- Keeps drips from a conveyor's last roller off a gear motor, and leads them into a drawer.
- Datum: the front faces of two plastic slides, x = 0, positive toward the drawer; drawer's rim z = 0; lane's middle y = 0. Millimetres.
- Slides: M5 screws at y = ±105 and ±215, z = 49.
- Roller: 54 across, axis at x = 31, z = 75.
- Drawer: its end wall's inner face is at x = 62.5.
- Motor: x = 15 to 48, top at z = 12. Its bracket stands at x = 12 to 15, up to z = 28. A sensor 8 across sticks out of the bracket toward the drawer as far as x = 38.5, with its top at z = 22; its neck, 5 across, runs on to x = 43.5.
- The lane is 480 wide between its guides.
- Between the slides a moving pad passes 0.7 behind x = 0; nothing may project there.
- Load: drips and a cleaning cloth. 200 a year.

The sheet has to pass between the roller above and the motor's bracket below, so it is thin and sloped. It is 1.5 mm 304 stainless, laser-cut, bent once and passivated against wet cleaning. Left square, the cut edges could cut a hand that wipes the sheet with a cloth, so they are broken by 0.3 mm on both faces before the sheet is passivated; the screw holes stay square under the screws' heads.

An 18 mm upright strip lies flat on the slides and takes the four screws. From there the sheet falls 26 mm over 73 mm, about 20°, so liquid runs off by itself. The strip clears the roller by about 7.5 mm and the slope by 16 mm; the bracket stays about 5 mm below the slope, and the bracket's sensor about 2.5 mm. The lower edge ends 11.5 mm inside the drawer's wall and 12 mm above its rim, so the drawer slides out freely underneath.

At 478 mm wide it fills the lane with 1 mm of play at each guide. Its back is flat, so nothing reaches the moving pad.

The model, in OpenSCAD:

```openscad
// Drip sheet, drawn where it sits in the machine: the slides' front faces lie at x = 346, the drawer is toward -x, and its rim is at z = 393.

$fn = 96;
eps = 0.01;

SIDES = [1, -1];
CLEAR_5 = 5.5;  // ISO 273 medium
SKIN_T = 1.5;
EDGE_BREAK = 0.3;  // a hand meets the cut edges, so they are broken; screw holes stay square
END_T = 4;
DECK_X = 360;
LANE_Y = 240;
SLIDE_Y = LANE_Y - 1;
SLIDE_T = 10;
SLIDE_SCREW_Y = [105, 215];
SLIDE_SCREW_Z = 442;
DRIP_TOP = 450;
DRIP_KNEE = 432;
DRIP_EDGE = [272, 406];

WALL_FACE = DECK_X - END_T;
x = WALL_FACE - SLIDE_T - SKIN_T / 2;  // mid-line of the upright part

run = [x - DRIP_EDGE[0], DRIP_KNEE - DRIP_EDGE[1]];
turn = atan2(run[0], run[1]);
bend_r = SKIN_T * 1.5;  // to the mid-line
reach = bend_r * tan(turn / 2);  // from the knee to where the bend begins


// Flat part of the sheet, rising from a bend at z = 0 to a cut end, with its edges broken.
module flat(length) {
    hull() {
        translate([-SKIN_T / 2, -SLIDE_Y + EDGE_BREAK, -eps])
            cube([SKIN_T, 2 * (SLIDE_Y - EDGE_BREAK), length - EDGE_BREAK + eps]);
        translate([-SKIN_T / 2 + EDGE_BREAK, -SLIDE_Y, -eps])
            cube([SKIN_T - 2 * EDGE_BREAK, 2 * SLIDE_Y, length + eps]);
    }
}

// Bend about the y axis, from +x down toward -z, with its edges broken.
module bend() {
    rotate([-90, 0, 0])
        rotate_extrude(angle = turn)
            translate([bend_r, 0])
                hull() {
                    square([SKIN_T, 2 * (SLIDE_Y - EDGE_BREAK)], center = true);
                    square([SKIN_T - 2 * EDGE_BREAK, 2 * SLIDE_Y], center = true);
                }
}

// Roofs the gear motor, and leads what drips off the last roller into the drawer.
module drip_sheet() {
    difference() {
        union() {
            translate([x, 0, DRIP_KNEE + reach])
                flat(DRIP_TOP - DRIP_KNEE - reach);
            translate([x - bend_r, 0, DRIP_KNEE + reach])
                bend();
            translate([x, 0, DRIP_KNEE])
                rotate([0, turn - 180, 0])
                    translate([0, 0, reach])
                        flat(norm(run) - reach);
        }
        for (s = SIDES, y = SLIDE_SCREW_Y)
            translate([x, s * y, SLIDE_SCREW_Z])
                rotate([0, 90, 0])
                    cylinder(d = CLEAR_5, h = SKIN_T + 2 * eps, center = true);
    }
}

drip_sheet();
```
